- Weather cover over a satellite antenna on a drone's mast; radio signals must pass through it.
- Datum: mast axis, level with the top of the cup that carries it.
- Cup: bore 32.3 across, 8 deep, then a step in to 29.6. The cover is bonded in this bore.
- Antenna: 20 across, reaching 56 above the datum. Its wider base stays down in the cup.
- Room: nothing stands near it above the cup.
- Load: air flow at flying speed, rain, sun and handling.
- Quantity: two per aircraft, 60 a year.

Signals rule out metal and carbon fibre, so the cover is PA12, printed from powder with a 1.2 mm wall.

It is a closed cone, 32 mm across at the cup and 27 mm at the top, 64 mm high. Inside, it clears the antenna's top by 6.8 mm and its side by at least 2.3 mm, so neither bond nor vibration brings them together. The top edge is rounded by 1 mm.

Below the datum the wall goes straight down for 8 mm and stands on the cup's step. With 32 mm in a 32.3 mm bore the glue gap is 0.15 mm all round. A 0.4 mm chamfer leads it in. Its inside is flush with the cup's 29.6 mm bore.

CAD program (build123d, mm):

```python
"""Radome. Its origin is level with the cup's top."""

from build123d import *

WINDOW_Z = 13
WINDOW_H = 26
CUP_H = 38
MAST_TOP = 141
RADOME_D, RADOME_WALL, RADOME_SEAT = (32, 27), 1.2, 8


def rounded(corners):
    """A polygon through (x, y, corner radius)."""
    with BuildSketch() as outline:
        Polygon(*[c[:2] for c in corners], align=None)
        for x, y, r in corners:
            if r:
                fillet(outline.vertices().sort_by_distance((x, y, 0))[0], r)
    return outline.sketch


high, (wide, narrow) = MAST_TOP - WINDOW_Z - WINDOW_H - CUP_H, (d / 2 for d in RADOME_D)
with BuildPart() as radome:
    with BuildSketch(Plane.XZ):
        add(rounded([(0, high - RADOME_WALL, 0), (narrow - RADOME_WALL, high - RADOME_WALL, 0), (wide - RADOME_WALL, 0, 0), (wide - RADOME_WALL, -RADOME_SEAT, 0), (wide - 0.4, -RADOME_SEAT, 0), (wide, 0.4 - RADOME_SEAT, 0), (wide, 0, 0), (narrow, high, 1), (0, high, 0)]))
    revolve(axis=Axis.Z)

result = radome.part
```
